- Finger control for a hand plane's depth of cut. Turned clockwise, seen from the rear, it must travel rearwards.
- Datum: the face from which a fixed stud points to the rear. The stud has a 9/32-24 left-hand thread (7.14 mm, pitch 1.058) from 3.2 to 24 mm, and a collar up to 2 mm that stops the control.
- It drives a fork with two round ends, 5.8 mm thick, 10.6 mm apart and 19.6 mm over all. The fork's mid position is 12 mm from the datum; it goes 5 mm forward and 3 mm back, under 90 N.
- The fork's pivot boss overhangs the control, 17 mm above the stud's axis.
- Torque up to 0.5 N m, from one finger.
- Handled daily; should not rust or seize on steel. 20,000 a year.

Brass runs well on a steel stud, resists rust and cuts fast. The wheel is turned from bar in one chucking, then knurled and tapped left-hand.

A large rim makes fine setting easy. At 31.8 mm across it still passes under the pivot boss with over 1 mm to spare, and 0.5 N m is 31 N at the rim. Two shallow grooves part the rim into three knurled bands.

Ahead of the rim is a groove 6 mm wide and 10 mm across at the bottom. The fork's 5.8 mm ends run in it with 0.2 mm of play, and a 14 mm flange closes it in front.

The wheel is 17 mm long, which leaves 5 mm to the collar at mid position. Its back is hollowed 28 mm across and 6 mm deep, which takes off 29 g. The remaining 11 mm of thread, ten turns, stays fully on the stud at the rear end of travel.

CAD program (CadQuery, mm):

```python
"""Depth wheel. z runs forward from its back, which at mid position lies 24 mm behind the datum."""

import cadquery as cq

STUD_24 = (7.14, 1.058)  # 9/32-24, left-hand
WHEEL_D = 31.8
RIM_L = 8.5
HOLLOW_D = 28
HOLLOW_L = 6
BAND, SCORE_W, SCORE_DEPTH = 2.9, 0.9, 0.6
KNURL_DEPTH = 0.2
WHEEL_KNURL = 120
HUB_D, GROOVE_D, GROOVE_AT, GROOVE_W, WHEEL_L = 14, 10, 9, 6, 17


def knurl(d, teeth, length):
    """The grooves of a straight knurl, from z = 0."""
    return (
        cq.Workplane("XY")
        .polarArray(d / 2, 0, 360, teeth)
        .polygon(4, 2 * KNURL_DEPTH)
        .extrude(length)
    )


r = WHEEL_D / 2
wheel = (
    cq.Workplane("XZ")
    .moveTo(STUD_24[0] / 2, HOLLOW_L)
    .lineTo(HOLLOW_D / 2 - 0.4, HOLLOW_L)
    .tangentArcPoint((HOLLOW_D / 2, HOLLOW_L - 0.4), relative=False)
    .lineTo(HOLLOW_D / 2, 0)
    .lineTo(r - 0.5, 0)
    .lineTo(r, 0.5)
    .lineTo(r, RIM_L - 0.5)
    .lineTo(r - 0.5, RIM_L)
    .lineTo(HUB_D / 2, RIM_L)
    .lineTo(HUB_D / 2, GROOVE_AT)
    .lineTo(GROOVE_D / 2, GROOVE_AT)
    .lineTo(GROOVE_D / 2, GROOVE_AT + GROOVE_W)
    .lineTo(HUB_D / 2, GROOVE_AT + GROOVE_W)
    .lineTo(HUB_D / 2, WHEEL_L)
    .lineTo(STUD_24[0] / 2, WHEEL_L)
    .close()
    .revolve(360, (0, 0, 0), (0, 1, 0))
)

# Two grooves part the rim into three knurled bands
scores = (
    cq.Workplane("XZ")
    .pushPoints([(r, RIM_L / 2 + side * BAND / 2) for side in (1, -1)])
    .rect(2 * SCORE_DEPTH, SCORE_W)
    .revolve(360, (0, 0, 0), (0, 1, 0))
)
wheel = wheel.cut(scores).cut(knurl(WHEEL_D, WHEEL_KNURL, RIM_L))

result = wheel
```
